- Rear wall of a humanoid robot's trunk frame. It ties two side plates together, and carries a circuit board inside and the back cover outside.
- Datum: the board's centre; x across, z up.
- Side plates: 6 mm thick, inner faces 144 mm apart, with M3 clearance holes at z = -75, 0 and +70, 3 mm in from their rear edge. That edge is straight up to z = +98.
- Board: 110 x 120 mm, on 8 mm spacers, with M3 screws at x = ±50, z = ±55.
- Back cover: M3 screws at x = ±52, z = -93 and +88.
- Leads must pass forward from three switches at z = +70 (x = -30, 0, 30) and from a charge socket at x = 0, z = -76.
- Dry indoor use; 30 a year.

This is a flat frame, so I laser-cut it from 6 mm 6061 and then drill and tap it. It is 144 mm wide, to fit between the side plates, and 195 mm high.

The side screws enter the plate's edges. An M3 thread in the middle of a 6 mm edge keeps 1.5 mm of metal on each face, which is why I don't go thinner. The upright bars are 10 mm wide; the tapped holes go 6.5 mm deep and stop 3.5 mm short of the windows.

Three windows, each 124 mm wide with 6 mm corners, leave crossbars where there is something to screw on. Two 10 mm bars carry the board at z = ±55, and the 12 mm end bars carry the cover. The upper window passes the switches' leads and the lower one the charge lead. The large middle window lies behind the board. All eight holes through the face are M3 threads, so no nuts are needed behind the board or the cover.

CAD program (CadQuery, mm):

```python
"""Back plate."""

import cadquery as cq

PITCH = {2.5: 0.45, 3: 0.5, 4: 0.7, 5: 0.8}  # ISO 261 coarse
FRAME_IN = 72
PLATE = 6
BACK_BOLT_Z = (275, 350, 420)
BACK_PLATE_Z = (250, 445)
POWER_Z = 350
POWER_HOLES = (100, 110)
BACK_BOLTS = [(x, z) for x in (-52, 52) for z in (257, 438)]


def block(x0, x1, y0, y1, r):
    return (
        cq.Workplane("XY", origin=(x0, y0, 0))
        .box(x1 - x0, y1 - y0, PLATE, centered=False)
        .edges("|Z")
        .fillet(r)
    )


def grid(width, height, centre):
    return [(x * width / 2, centre + z * height / 2) for x in (-1, 1) for z in (-1, 1)]


def edge_taps(heights, m, depth):
    """Blind threads in the +x edge, each with its core hole three pitches deeper."""
    points = [(z, PLATE / 2) for z in heights]
    return (
        cq.Workplane("YZ", origin=(FRAME_IN, 0, 0))
        .pushPoints(points)
        .circle(m / 2)
        .extrude(-depth)
        .pushPoints(points)
        .circle((m - PITCH[m]) / 2)
        .extrude(-(depth + 3 * PITCH[m]))
    )


def make_back_plate():
    """Rear wall of the trunk, drawn flat: x across, y up, with the board's centre at y = 350. z = 0 is the face toward the back cover, z = 6 the one toward the board"""
    (low, high), (wide, tall) = BACK_PLATE_Z, POWER_HOLES
    plate = block(-FRAME_IN, FRAME_IN, low, high, 2)
    for z0, z1 in [(low + 12, POWER_Z - tall / 2 - 5), (POWER_Z - tall / 2 + 5, POWER_Z + tall / 2 - 5), (POWER_Z + tall / 2 + 5, high - 12)]:
        plate = plate.cut(block(-62, 62, z0, z1, 6))
    plate = (
        plate.faces(">Z")
        .workplane(origin=(0, 0, PLATE))
        .pushPoints(BACK_BOLTS + grid(wide, tall, POWER_Z))
        .hole(3)
    )
    taps = edge_taps(BACK_BOLT_Z, 3, 5)
    return plate.cut(taps).cut(taps.mirror("YZ"))


result = make_back_plate()
```
